The left side of a paint-spraying machine needs a skin that guards the moving work above and closes a slightly pressurised electrical cabinet below. Measure back from the frame's front face and up from the floor. The frame is 1,300 mm deep and starts at 95 mm. Its front edge is upright to 640 mm, then leans back to 175 mm at a height of 1,500 mm, where a beam 110 mm high begins. The tubes along the edges are at least 60 mm wide. Another tube crosses behind the skin, from 570 to 630 mm up, and ends the cabinet there.

A main switch and an air shut-off valve are mounted through this part, 230 mm back, at heights of 490 and 370 mm. Each has a 22 mm threaded neck. The skin carries no load except a padlocked handle and a knock from a trolley. Sixty a year.

One sheet can cover the whole side, because the tubes behind it do the carrying. I take 1.5 mm DC01, laser-cut in one piece, so no joint crosses the cabinet's wall.

The outline follows the frame but stays about 5 mm inside its front, rear and lower edges. That leaves a ledge of tube for the weld and keeps the sheet's edge from standing proud. At the top it laps 8 mm onto the beam, so the seam there can be closed too. The sloping edge runs parallel to the post, and the corners have a 2 mm radius.

A 22.3 mm hole takes the valve, which clamps on the sheet with its own nut. An 80 mm square opening, 460 to 540 mm up, lets the main switch's cables out. Its corners have a 5 mm radius, and a rubber trim keeps its edge off the cables. Both are cut with the outline, so their places need no marking out. The panel is stitch-welded, its seams are sealed, and it is coated with the frame.

The main switch doesn't sit in the sheet at the 490 mm asked for. IEC 60204-1 wants its handle 600 to 1,900 mm above the floor, so at 490 mm it would be 110 mm short, and a hole high enough would meet the cross tube or the spraying space. The square opening leads instead into a closed steel box welded and sealed to the outside, 120 mm wide, 130 mm deep and from 440 to 720 mm up. The switch goes in the box's screwed and sealed lid, at 650 mm. It reaches 70 mm behind the lid, which leaves over 50 mm for its cables.

The box and its lid are pieces of their own, which I ask of the frame's designer. They share the cabinet's pressure, so they must be as tight as its walls, and the lid needs an earth wire. The cross tube backs the sheet behind the box, which helps it take a trolley's knock.

CAD program (FreeCAD, mm):

```python
"""Switch side panel. x runs back from a line 700 mm behind the frame's front face, y up from the floor, z inward from the sheet's outer face."""

import FreeCAD as App
import Part
from FreeCAD import Vector

FRONT = -700
REAR = 600
BOTTOM = 95
KNEE = 640
HEAD = 1500
SKIN = 1.5
TOP_FRONT = -525
AIR_VALVE = (-470, 370)  # x and y of its hole
SWITCH_OPENING = [(-510, 460), (-430, 460), (-430, 540), (-510, 540)]  # lets cables into the main switch's box, which is welded on outside
BUTTON_HOLE = 22.3


def prism(corners, z0, z1, r=0):
    points = [Vector(x, y, z0) for x, y in corners]
    solid = Part.Face(Part.makePolygon(points + points[:1])).extrude(Vector(0, 0, z1 - z0))
    if r:
        upright = [e for e in solid.Edges if abs(e.Vertexes[0].Z - e.Vertexes[-1].Z) > 0.001]
        solid = solid.makeFillet(r, upright)
    return solid


def make_side_panel():
    return prism([(FRONT + 5, BOTTOM + 5), (REAR - 5, BOTTOM + 5), (REAR - 5, HEAD + 8), (TOP_FRONT + 7, HEAD + 8), (FRONT + 5, KNEE)], 0, SKIN, r=2)


panel = make_side_panel()
panel = panel.cut(Part.makeCylinder(BUTTON_HOLE / 2, SKIN, Vector(*AIR_VALVE, 0)))
panel = panel.cut(prism(SWITCH_OPENING, 0, SKIN, r=5))

result = panel
Part.show(result)
```
